Upper half of a hand-held remote, 50,000 a year. Origin: middle of the key ring, table z = 0.

The lower half ends at z 12 on a smooth outline with these half-widths: 0 at y 22, 15.6 at 15.6, 22 at 0, 20.9 at -22, 19.6 at -40, 17.3 at -57.5, 14.4 at -69, 10.3 at -79, 0 at -86. Its lip stands 1.2 high, 1.05 inside. Screws of 2.2 come up through towers that end at z 8, at (±16.4, -14) and (0, -74).

A circuit board with a rubber keymat lies between the halves. The mat's edge is 2.4 inside the outline and its top at z 15; it must be held down all round. Keys rise to z 19.2: a ring of radius 16.4; an arc, radii 24.2 to 30.4, 32.3 wide, toward -y; rounds of radius 5.2 at y -42.5 and -60. Their skirts are 0.7 larger, up to z 15.8.

It is moulded in ABS, with the outside drafted by 2 degrees and the upper edge rounded by 3.2 mm for the hand. The top face lies at z 18, so the keys stand 1.2 mm proud.

The face is 1.6 mm thick. Its openings follow the keys with 0.3 mm of play, less than the 0.7 mm of the skirts, so no key can be pulled out. The ceiling at z 16.4 leaves the skirts 0.6 mm of air.

Inside, the wall has a step. Up to z 14.9 the room is 2 mm inside the outline and takes board and mat. Above that it is 3.2 mm inside. The ledge so formed laps over the mat's edge by about 0.9 mm and presses it by 0.1 on to the board, with no extra parts.

Three bosses, 4.2 mm across, hang down to z 8 and meet the towers. At the seam a recess 0.9 mm inside the outline takes the lip with 0.15 mm of play.

CAD program (build123d, mm):

```python
"""Remote top."""

import math
from functools import cache
from build123d import *

RIB_DRAFT = 0.6
PIN_DRAFT = 0.55
PLATE = 2.0
SMALL_BOSS_D = 4.6
SMALL_PILOT_D = 1.7
REMOTE_PLAN = ((0, 22), (15.6, 15.6), (22, 0), (20.9, -22), (19.6, -40), (17.3, -57.5), (14.4, -69), (10.3, -79), (0, -86))
REMOTE_SEAM_Z, REMOTE_H, REMOTE_EDGE_R, REMOTE_SKIN, REMOTE_LIP_H = 12, 18, 3.2, 1.6, 1.2
REMOTE_BOARD_Z = 12.8
REMOTE_BOARD_T = 1.2
MAT_T = 1
KEY_PLAY = 0.3
MAT_Z = REMOTE_BOARD_Z + REMOTE_BOARD_T
KEY_RING_RS, CENTRE_KEY_R = (7.2, 16.4), 6.4
ARC_RS, ARC_KEYS, ARC_PITCH, KEY_GAP = (24.2, 30.4), 6, 5.6, 1.3
ROUND_KEY_YS, ROUND_KEY_R = (-42.5, -60), 5.2
ARC_XS = [(k - (ARC_KEYS - 1) / 2) * ARC_PITCH for k in range(ARC_KEYS)]
REMOTE_SCREWS = [(16.4, -14), (-16.4, -14), (0, -74)]
REMOTE_TOWER_Z = 8


def tan(degrees):
    return math.tan(math.radians(degrees))


def peg(spots, d, z0, z1, draft=RIB_DRAFT, mode=Mode.ADD):
    """Round bosses or holes, d across at z0, that narrow by their draft toward z1."""
    radii = [d / 2, d / 2 - abs(z1 - z0) * tan(draft)][::1 if z1 > z0 else -1]
    with Locations(*[(x, y, (z0 + z1) / 2) for x, y in spots]):
        if draft:
            Cone(*radii, abs(z1 - z0), mode=mode)
        else:
            Cylinder(d / 2, abs(z1 - z0), mode=mode)


def bore(spots, d, z0, z1, draft=0.0):
    peg(spots, d, z0, z1, draft, Mode.SUBTRACT)


def pilot(spots, d, mouth, floor):
    """Cored holes for thread-forming screws."""
    bore(spots, d + 0.1, mouth, floor, PIN_DRAFT)


def contour(plan, inset, z, steps=28):
    """The smooth outline through one side's points, moved inward by inset."""
    side = Edge.make_spline([Vector(*p) for p in plan], [Vector(1, 0), Vector(-1, 0)], scale=False)
    right = [side.position_at(k / steps) + side.tangent_at(k / steps).cross(Vector(0, 0, 1)) * inset + Vector(0, 0, z) for k in range(steps + 1)]
    left, stride = [Vector(-p.X, p.Y, z) for p in right], Vector((right[1] - right[0]).length, 0, 0)
    return Face(Wire([Edge.make_spline(points, [stride * way, -stride * way], parameters=list(range(steps + 1)), scale=False)
                      for points, way in ((right[::-1], 1), (left, -1))]))


def wall(plan, inset, z0, z1, draft, mode=Mode.ADD):
    """The outline carried from z0 to z1, leaning inward by its draft."""
    loft([contour(plan, inset, z0), contour(plan, inset + abs(z1 - z0) * tan(draft), z1)], ruled=True, mode=mode)


@cache
def tray(plan, inset, rim_z, bottom_z, draft, edge_r):
    """A drafted body from its rim to a flat face with a rounded edge."""
    with BuildPart() as body:
        wall(plan, inset, rim_z, bottom_z, draft)
        fillet(body.faces().sort_by(Axis.Z)[0 if bottom_z < rim_z else -1].edges(), edge_r)
    return body.part


def key_plan(grow, z, parted=False):
    """The openings for the keys or, parted, the keys themselves."""
    with BuildSketch(Plane.XY.offset(z)) as sketch:
        Circle(ARC_RS[1] + grow)
        Circle(ARC_RS[0] - grow, mode=Mode.SUBTRACT)
        with Locations((0, -ARC_RS[1])):
            Rectangle(ARC_KEYS * ARC_PITCH - KEY_GAP + 2 * grow, ARC_RS[1], mode=Mode.INTERSECT)
        with Locations(*[(0, y) for y in ROUND_KEY_YS]):
            Circle(ROUND_KEY_R + grow)
        if parted:
            with Locations(*[(x + ARC_PITCH / 2, -ARC_RS[0]) for x in ARC_XS[:-1]]):
                Rectangle(KEY_GAP, 16, mode=Mode.SUBTRACT)
            with Locations(*[(0, y) for y in ROUND_KEY_YS]):
                Rectangle(KEY_GAP, 3 * ROUND_KEY_R, mode=Mode.SUBTRACT)
        Circle(KEY_RING_RS[1] + grow)
        if parted:
            Circle(KEY_RING_RS[0], mode=Mode.SUBTRACT)
            Circle(CENTRE_KEY_R)
    return sketch.sketch


@cache
def make_remote_top():
    ceiling = REMOTE_H - REMOTE_SKIN
    with BuildPart() as top:
        add(tray(REMOTE_PLAN, 0, REMOTE_SEAM_Z, REMOTE_H, 2, REMOTE_EDGE_R))
        wall(REMOTE_PLAN, 0.9, REMOTE_SEAM_Z, REMOTE_SEAM_Z + REMOTE_LIP_H + 0.2, 2, Mode.SUBTRACT)
        wall(REMOTE_PLAN, PLATE, REMOTE_SEAM_Z, MAT_Z + MAT_T - 0.1, 2, Mode.SUBTRACT)
        wall(REMOTE_PLAN, 3.2, REMOTE_SEAM_Z, ceiling, 2, Mode.SUBTRACT)  # its ledge presses the keymat on the board
        extrude(key_plan(KEY_PLAY, ceiling), REMOTE_SKIN, mode=Mode.SUBTRACT)
        peg(REMOTE_SCREWS, SMALL_BOSS_D - 0.4, REMOTE_TOWER_Z, ceiling + 0.3, -RIB_DRAFT)
        pilot(REMOTE_SCREWS, SMALL_PILOT_D, REMOTE_TOWER_Z, ceiling - 0.5)
    return top.part


result = make_remote_top()
```
